One internal gear serves both planetary stages of our large robot drive. Nine go into each robot, 1,350 a year.

Measure from the drive's output face toward the motor.

- Output bearing: outside 90 mm, its outer ring ends at 12.5 mm and must be clamped by this part.
- Front housing: 90 mm bore, rear face at 14.5 mm.
- Motor housing: 92 mm bore, front face at 17 mm. Both housings are 108 mm outside.
- Between them on 101 mm: eight M4 tie screws and four 4 mm dowels; two M2 screws on 101.5 mm. Each set is evenly spread: the tie screws from 22.5 degrees off the x axis, the dowels from 45, the M2 screws from 0.
- Second stage: four 27-tooth pinions, from 14.3 to 24.3 mm, at 27 mm from the axis.
- First stage: three wheels, from 28.7 to 34.7 mm, with 27 teeth at 27 mm or 33 teeth at 24 mm.
- All planets: module 1, 20 degrees, profile shift -0.2. A washer lies at 34.9 mm.

The worst drive gives 360 N m at 25.6:1, so the ring holds 346 N m. Greased for life.

Both sets of planets fit an 81-tooth ring: 27 + 2 x 27 and 33 + 2 x 24. So one set of teeth, 20 mm long, runs through both stages. I turn the blank from 16MnCr5, broach the teeth in one pass, case-harden it and grind the fits. The mouth in front of the teeth is 85.4 mm wide, more than their 83 mm root circle, so the broach runs out freely.

The sleeve is 90 mm outside, which leaves 3.5 mm behind the teeth. A 2.5 mm flange is clamped between the housings. Its four dowels take the torque: 346 N m at 50.5 mm is 1.7 kN each, or 171 MPa on the flange if they share evenly.

The front spigot fits the housing's bore and is ground 0.03 mm long, so that it nips the bearing's outer ring before the flange closes. A 1.2 mm land behind the flange centres the motor housing.

The part in CadQuery (millimetres):

```python
"""Large ring gear."""

import math
import cadquery as cq

EDGE = 0.3  # small lead-in chamfers
LEAD = 0.5  # large ones
SLIP = 0.04
CLEAR = {2: 2.4, 4: 4.5}
FLOAT = 0.2
NIP = 0.03
BACKLASH = 0.06
DOWEL_PLAY = 0.04
STAGE_T = 4

d, mount = 108, 11
tie, ties, tie_circle = 4, 8, 101
case_screw, dowel, front_dowels = 2, 4, 4
bearing, bearing_z, shoulder = (70, 90, 10), 2.5, 2.5
retainer, retainer_step = 2.6, 1
flange, gear_flange, gear_sleeve = 3.5, 2.5, 90
module, annulus, shift = 1, 81, -0.2
pinion_w, wheel_w = 10, 6
stator = 92

dowel_hole = round(dowel + DOWEL_PLAY, 2)
bearing_end = bearing_z + bearing[2]
gear_z = mount + flange
case_z = gear_z + gear_flange
retainer_z = bearing_end - retainer_step
pinion_z = retainer_z + retainer + FLOAT
wheel_z = pinion_z + pinion_w + STAGE_T + 2 * FLOAT
plate_z = wheel_z + wheel_w + FLOAT
teeth_end = plate_z - 0.1


def polar(d, count, start=0.0):
    """Points spread evenly on a circle."""
    return [spoke(d / 2, start + 360 * k / count) for k in range(count)]


def spoke(r, angle):
    return r * math.cos(math.radians(angle)), r * math.sin(math.radians(angle))


def half_section(*corners):
    """The half section of a turned piece from corners (diameter, z), or (diameter, z, chamfer)."""
    plain, points = [cq.Vector(c[0] / 2, c[1]) for c in corners], []
    for k, (corner, at) in enumerate(zip(corners, plain)):
        near = (plain[k - 1], plain[(k + 1) % len(plain)])
        points += [at + (p - at).normalized() * corner[2] for p in near] if len(corner) > 2 else [at]
    return cq.Workplane("XZ").polyline([(p.x, p.y) for p in points]).close()


def gear_face(module, count, shift, thinner, addendum, dedendum):
    """Involute teeth of 20 degrees, one of them on +x."""
    pitch, angle = module * count / 2, math.radians(20)
    base, tip, root = pitch * math.cos(angle), pitch + module * (addendum + shift), pitch - module * (dedendum - shift)
    half = (module * (math.pi / 2 + 2 * shift * math.tan(angle)) - thinner) / (2 * pitch) + math.tan(angle) - angle
    radii = [root + (tip - root) * (k / 2) ** 1.5 for k in range(3)]
    flank = [(r, math.degrees(half - math.tan(math.acos(base / r)) + math.acos(base / r))) for r in radii]
    foot = flank[0][1]
    teeth = cq.Workplane("XY").moveTo(*spoke(root, -foot))
    for middle in (360 * k / count for k in range(count)):
        rise = [spoke(r, middle - a) for r, a in flank]
        fall = [spoke(r, middle + a) for r, a in reversed(flank)]
        teeth = (
            teeth.threePointArc(rise[1], rise[2])
            .threePointArc(spoke(tip, middle), fall[0])
            .threePointArc(fall[1], fall[2])
            .threePointArc(spoke(root, middle + 180 / count), spoke(root, middle + 360 / count - foot))
        )
    return teeth.close()


seat, front, teeth_z = bearing[1], bearing_end - NIP, pinion_z + EDGE
bore, mouth = module * (annulus - 2 * (0.85 - shift)) - 1, seat - 2 * shoulder + 2 * FLOAT

body = half_section(
    (mouth, front), (seat - SLIP, front, EDGE), (seat - SLIP, gear_z), (d, gear_z, EDGE),
    (d, case_z, EDGE), (stator - SLIP, case_z), (stator - SLIP, case_z + 1.2, EDGE),
    (gear_sleeve, case_z + 1.2), (gear_sleeve, teeth_end, EDGE), (bore, teeth_end), (bore, teeth_z),
    (mouth, teeth_z),
).revolve(360, (0, 0), (0, 1))

ring_teeth = gear_face(module, annulus, shift, -BACKLASH, 1.2, 0.85).extrude(teeth_end)

result = (
    body.cut(ring_teeth)
    .copyWorkplane(cq.Workplane("XY", origin=(0, 0, case_z)))
    .pushPoints(polar(tie_circle, ties, 180 / ties))
    .hole(CLEAR[tie], gear_flange)
    .pushPoints(polar(tie_circle, front_dowels, 180 / front_dowels))
    .hole(dowel_hole, gear_flange)
    # The screws at each end that hold a drive together when it is off the robot.
    .pushPoints(polar(tie_circle + LEAD, 2))
    .hole(CLEAR[case_screw], gear_flange)
)
```
